- Four a year, all for one walking robot of 11 kg.
- Each holds one end of a guard plate below the robot's lower deck. The guard takes a stand or a kerb before the battery leads do.
- Datum: the deck's underside, which is also the post's upper seat. The deck is 3 mm plate with a 3.4 mm hole on the post's axis.
- The loop of leads hangs down to 27 mm below the datum. The guard's top face must stay at least 5 mm below that.
- The guard is 3 mm plate, with a hole for a countersunk M3 screw on the same axis.
- An opening in the deck has its edge 5 mm from the axis.
- Load: the robot's whole weight, 108 N, may land on one post.
- The guard must come off from below.

Length settles first: 27 mm of leads plus 8 mm of air gives 35 mm between deck and guard.

The post is a piece of 6.35 mm aluminium rod, faced at both ends and tapped M3. At 3.2 mm radius it sits wholly on the deck beside the opening, with 1.8 mm to spare. Around the thread 24.6 mm² of metal remains, so 108 N gives 4.4 MPa.

Each thread is 9 mm deep. A 10 mm countersunk screw through the guard enters 7 mm, and an 8 mm screw through the deck enters 5 mm, so neither reaches the bottom. Separate threads let the guard be unscrewed from below while the post stays on the deck. The ends have 0.3 mm chamfers.

The part in CadQuery (millimetres):

```python
"""Skid post. z = 0 is its lower end, on the guard; the deck's underside, the brief's datum, is at z = 35."""

import math
import cadquery as cq

ROD = 6.35
PITCH = {2: 0.4, 2.5: 0.45, 3: 0.5, 4: 0.7, 5: 0.8, 6: 1.0}
DRILL_POINT = 118
LEAD_IN = 0.3
POST_THREAD = 9
SKID_POST = 35


def core_drill(d):
    return round(d - PITCH[d], 2)


def drill_depth(d, depth):
    return depth + 3 * PITCH[d]


def drill_point(d):
    return d / 2 / math.tan(math.radians(DRILL_POINT / 2))


def tapped(d, depth):
    """A blind tapped hole from z = 0 downward, with its drill's run-out and point."""
    core, floor = core_drill(d), drill_depth(d, depth)
    return (
        cq.Workplane("XZ")
        .polyline([(0, 0), (d / 2, 0), (d / 2, -depth), (core / 2, -depth), (core / 2, -floor), (0, -floor - drill_point(core))])
        .close()
        .revolve(360, (0, 0, 0), (0, 1, 0))
    )


d = 3
depth = POST_THREAD

hole = tapped(d, depth)

result = (
    cq.Workplane("XY")
    .circle(ROD / 2)
    .extrude(SKID_POST)
    .faces("<Z or >Z")
    .edges()
    .chamfer(LEAD_IN)
    .cut(hole.translate((0, 0, SKID_POST)))
    .cut(hole.mirror("XY"))
)
```
